- The outer half of a folding drone arm: it carries one motor, and three leads run inside it.
- Datum: the fold's face; x runs outward along the arm.
- Fold socket: 35.2 mm bore from x = 26 to 69, with a 4 mm rivet from each side at x = 38.
- Motor mount: 35.2 mm bore from x = 281 to 377, with level M4 cross bolts at x = 295 and 337 that also keep the motor upright. A flat cover closes its outer end.
- A controller sits on top. Its leads, two of 4.5 mm and one of 2.5 mm, enter from above at x = 256 through a rubber grommet for a 20 mm hole.
- Load: 163 N upward at x = 333, and up to 7 N m about the vertical.
- Outdoors, wet with chemicals. Yearly need: 1,800.

Both bores ask for a 35 mm tube, so what remains is wall, material and where to cut it. I take 6061-T6 with a 1.5 mm wall, sawn to 349 mm, drilled in a jig and anodised.

The highest bending outside the socket is at its mouth: 163 N × 0.264 m = 43 N m. Over 1,268 mm³ that is 34 MPa.

The 20 mm lead hole cuts the upper wall, where bending stress is highest. It lies only 77 mm from the motor, though, so the moment there is 12.6 N m and the nominal stress about 18 MPa.

Rivet and bolt holes go through the sides, near the neutral axis. The bolt holes are 4.1 mm, close on an M4, because their play would let the motor lean. The outer end stops 2 mm inside the mount, so a cover there can sit flat.

The model, in build123d:

```python
"""Outer tube. x counts from the middle of the aircraft; the fold's face lies at x = 482."""

from functools import cache
from build123d import *

MOTOR_R = 815
KEY_HOLE = 4.1  # an M4 screw in it clocks a tube to a third of a degree
TUBE_D = 35
TUBE_WALL = 1.5
FOLD_R = 482
TONGUE_SEAT = 26
TONGUE_RIVET = 38
RIVET_D = 4
MOUNT_X = (-52, 44)
MOUNT_BOLT_XS = (-38, 4)
TUBE_END = MOTOR_R + MOUNT_X[1] - 2
LEAD_HOLE_X, LEAD_HOLE_D = -77, 20  # where the leads rise from the tube into the controller


def section(points, plane=Plane.XZ):
    """The half section (radius, height) of a turned piece."""
    with BuildSketch(plane) as sketch:
        with BuildLine():
            Polyline(*points, close=True)
        make_face()
    return sketch.sketch


def hole(at, along, d, depth, **more):
    return {"at": list(at), "along": list(along), "d": d, "depth": depth, **more}


def drills(holes):
    """What a table of holes takes away: each with its drill's point, and its thread at the major diameter."""
    tools = []
    for h in holes:
        r, major, thread = h.get("ream", h["d"]) / 2, h.get("tap", 0) / 2, min(h.get("tap_depth", 0), h["depth"])
        side = [(major, 0), (major, thread), (r, thread)] if major else [(r, 0)]
        points = dict.fromkeys([(0, 0), *side, (r, h["depth"]), (0, h["depth"] + 0.6 * r)])
        tools.append(Plane(h["at"], z_dir=h["along"]) * Solid.revolve(section(list(points)).face(), 360, Axis.Z))
    return tools


def across(x, width, d, z=0, **more):
    """A hole straight through a round piece, along y."""
    return hole((x, width / 2, z), (0, -1, 0), d, width + 1, **more)


OUTER_TUBE = (FOLD_R + TONGUE_SEAT, TUBE_END)
OUTER_TUBE_HOLES = [across(FOLD_R + TONGUE_RIVET, TUBE_D, RIVET_D + 0.1), *(across(MOTOR_R + x, TUBE_D, KEY_HOLE) for x in MOUNT_BOLT_XS),
                    hole((MOTOR_R + LEAD_HOLE_X, 0, TUBE_D / 2), (0, 0, -1), LEAD_HOLE_D, 8)]


def straight_tube(d, wall, ends, holes=()):
    with BuildPart() as tube:
        with BuildSketch(Plane.YZ.offset(ends[0])):
            Circle(d / 2)
            Circle(d / 2 - wall, mode=Mode.SUBTRACT)
        extrude(amount=ends[1] - ends[0])
        if holes:
            add(drills(holes), mode=Mode.SUBTRACT)
    return tube.part


@cache
def make_outer_tube():
    return straight_tube(TUBE_D, TUBE_WALL, OUTER_TUBE, OUTER_TUBE_HOLES)


result = make_outer_tube()
```
